A springy 1.3 mm wire is a robot's antenna, and this part clamps its root to the servo-driven hub that swings it, with up to 0.21 N m. The hub is round, 19.3 mm across at its rim, with a pilot hole for a 2.5 mm tapping screw on its axis; the wire loops round that screw and leaves through a radial groove, its top 0.3 mm above the rim, and it runs straight to 21 mm from the axis, where it starts to bend away. A second antenna sweeps past as low as 5 mm above the rim, people knock the wire sideways, and with two in every robot 20,000 are needed a year.

One central screw is all the hub offers, so the holder is a cap that this screw pulls down. Its flat inner face meets the wire 0.3 mm before it could touch the rim, so the clamping force goes into the wire.

The screw centres the cap, with 0.15 mm of play all round in its 2.8 mm hole. A skirt 3.3 mm deep, with a bore of 19.65 mm, goes over the hub with about 0.19 mm to spare all round, and backs the screw up when a knock pushes the cap sideways. A nose 4.6 mm wide carries a 1.5 mm groove out to 19 mm. It splints the wire past the hub's edge, where a knock would otherwise bend it sharply, and ends before the wire's own bend.

The roof is 2 mm thick. With the screw's head the whole stands about 4.4 mm above the rim, under the passing antenna.

ABS is strong enough here. Socket, groove and screw hole all open downward, so a simple two-part mould makes it, parted at the skirt's edge.

The model, in OpenSCAD:

```openscad
// Antenna holder. The hub's axis is z, its rim lies at z = 15.35, and the wire leaves along +y.

$fn = 96;

DRAFT = 0.6;
CLEAR_MEDIUM = 2.8;  // tapping screws
ADAPTER_D = 19.6;
WIRE_PLANE = 15;
HOLDER_NOSE = 19;
HOLDER_SKIRT = 3.3;
WIRE = 1.3;
ADAPTER_TOP = WIRE_PLANE + WIRE / 2;

low = ADAPTER_TOP - HOLDER_SKIRT;
eps = 0.01;

// What the draft takes off a side between two heights.
function lean(root, tip) = abs(tip - root) * tan(DRAFT);

// A boss or core pin: d across at its tip, growing toward its root below.
module peg(d, root, tip) {
    translate([0, 0, root])
        cylinder(h = tip - root, r1 = d / 2 + lean(root, tip), r2 = d / 2);
}

// A straight hole, or a round body.
module pin(d, z0, z1) {
    translate([0, 0, z0])
        cylinder(h = z1 - z0, d = d);
}

// A rib, wall or pocket: these sizes at its tip, growing toward its root below.
module blade(x0, x1, y0, y1, root, tip) {
    grow = lean(root, tip);
    w = x1 - x0;
    d = y1 - y0;
    translate([(x0 + x1) / 2, (y0 + y1) / 2, root])
        linear_extrude(height = tip - root, scale = [w / (w + 2 * grow), d / (d + 2 * grow)])
            square([w + 2 * grow, d + 2 * grow], center = true);
}

module block(x0, x1, y0, y1, z0, z1) {
    translate([x0, y0, z0])
        cube([x1 - x0, y1 - y0, z1 - z0]);
}

module holder() {
    difference() {
        union() {
            peg(ADAPTER_D + 2.6, low, ADAPTER_TOP + 2);
            blade(-2.3, 2.3, 0, HOLDER_NOSE, low, ADAPTER_TOP + 1.6);
        }
        peg(ADAPTER_D + 0.05, low - eps, ADAPTER_TOP);
        block(-WIRE / 2 - 0.1, WIRE / 2 + 0.1, 0, HOLDER_NOSE + 1, low - eps, ADAPTER_TOP);
        pin(CLEAR_MEDIUM, low - eps, ADAPTER_TOP + 2 + eps);
    }
}

holder();
```
